Design the holder that tilts a small drone's camera. The datum is the tilt axis (y, to the left), with x forward at level.

- Camera: 14 x 14 mm body from x -4.6 to 2.4, 3.2 g; 11 mm lens reaching x 11. It goes in from behind and is glued there.
- Drive side: servo spline, 3.9 mm, 20 teeth, from y 8.4 to the servo's face at 11.4.
- Other side: a fixed cheek, about 1.3 mm thick at the axis, facing y -8.8. It has a 3.3 mm hole on the axis and a curved slot 2 mm wide at 4.6 mm radius, from 114 to 226 degrees, measured from forward toward down.
- Travel: 20 degrees up to 90 down, with positive stops. The servo can push 20 mN m against them.
- The bracket passes 11.3 mm above the axis.
- 50,000 a year; every gram counts.

A tight box round the camera is light and gives both sides a bearing. It is 16.4 mm wide with walls of about 1.1 mm, moulded in PC-ABS. The body slides in from behind against a 1 mm front wall, and the lens looks through an 11.4 mm hole.

A 6 mm boss on the left holds the spline socket, made 0.04 mm under size so that it grips without backlash. A flared mouth helps it on. On the right, a 3 mm pin runs in the cheek's hole with 0.15 mm of play all round.

A 1.6 mm peg at 135 degrees runs in the curved slot and stops the tilt just past each end. The servo's 20 mN m puts 4.3 N on it. At 1.2 mm from the wall that bends it to about 13 MPa.

The tool opens along the lens, with a slide on each side for socket, pin and peg.

The model, in OpenSCAD:

```openscad
// Camera cradle.

$fn = 96;

eps = 0.01;

BOSS_DRAFT = 0.6;
PLAY = 0.15;  // between mouldings
LEAD_IN = 0.3;
// 14 mm body, M8 x 0.5 lens
CAMERA_W = 14;
CAMERA_BACK = -4.6;
CAMERA_FRONT = 2.4;
LENS_D = 11;
LENS_FRONT = 11;
CRADLE_W = 16.4;
PIVOT_D = 3;
STOP_R = 4.6;
STOP_D = 1.6;
STOP_ANGLE = 135;
SERVO_NOSE = 11.4;
// micro servo spline, 20 teeth
SPLINE_D = 3.9;
SPLINE_ROOT = 3.5;
SPLINE_TEETH = 20;
SPLINE_PRESS = 0.04;
CHEEK_Y = -8.8;

half = CRADLE_W / 2;

// A round post of diameter d at z_from that widens by its taper toward z_to.
module post(d, z_from, z_to, taper = 0) {
    h = z_to - z_from;
    translate([0, 0, z_from])
        cylinder(h = h, r1 = d / 2, r2 = d / 2 + h * tan(taper));
}

// A round pin with a lead-in at its tip, which points down.
module pin(d, z_root, z_tip) {
    rotate_extrude()
        polygon([
            [0, z_tip],
            [d / 2 - LEAD_IN, z_tip],
            [d / 2, z_tip + LEAD_IN],
            [d / 2, z_root],
            [0, z_root]
        ]);
}

// Stands its children along the tilt axis: z becomes +y, and y points down.
module across(y = 0) {
    translate([0, y, 0]) rotate([-90, 0, 0]) children();
}

module spline_plan(play) {
    radii = [SPLINE_D / 2 + play, SPLINE_ROOT / 2 + play];
    polygon([
        for (k = [0 : 2 * SPLINE_TEETH - 1])
            radii[k % 2] * [cos(k * 180 / SPLINE_TEETH), sin(k * 180 / SPLINE_TEETH)]
    ]);
}

// A square block with rounded corners, w wide at the camera's back, that
// narrows by the draft toward the front; extra lengthens it backward.
module drafted_block(w, r, length, extra = 0) {
    c = w / 2 - r;
    translate([CAMERA_BACK, 0, 0]) rotate([90, 0, 90])
        hull()
            for (x = [-c, c], y = [-c, c])
                translate([x, y, -extra])
                    cylinder(h = length + extra,
                             r1 = r + extra * tan(BOSS_DRAFT),
                             r2 = r - length * tan(BOSS_DRAFT));
}

difference() {
    union() {
        drafted_block(CRADLE_W + 0.1, 1.5, CAMERA_FRONT + 1 - CAMERA_BACK);
        across() {
            post(6, half - 0.4, SERVO_NOSE - 0.2);
            post(PIVOT_D + 1.8, CHEEK_Y + PLAY, 0.4 - half);
            pin(PIVOT_D, 0.4 - half, -half - 2.2);
            rotate([0, 0, STOP_ANGLE]) translate([STOP_R, 0, 0])
                pin(STOP_D, 0.4 - half, -half - 2.2);
        }
    }
    across()
        post(SPLINE_ROOT - 0.2, SERVO_NOSE - 0.2 - 2 * LEAD_IN, SERVO_NOSE, 35);
    across(half + 0.2)
        linear_extrude(height = 4) spline_plan(-SPLINE_PRESS / 2);
    drafted_block(CAMERA_W + 0.3, 0.6, CAMERA_FRONT - CAMERA_BACK, eps);
    rotate([0, 90, 0])
        cylinder(h = 2 * LENS_FRONT, r = LENS_D / 2 + 0.2, center = true);
}
```
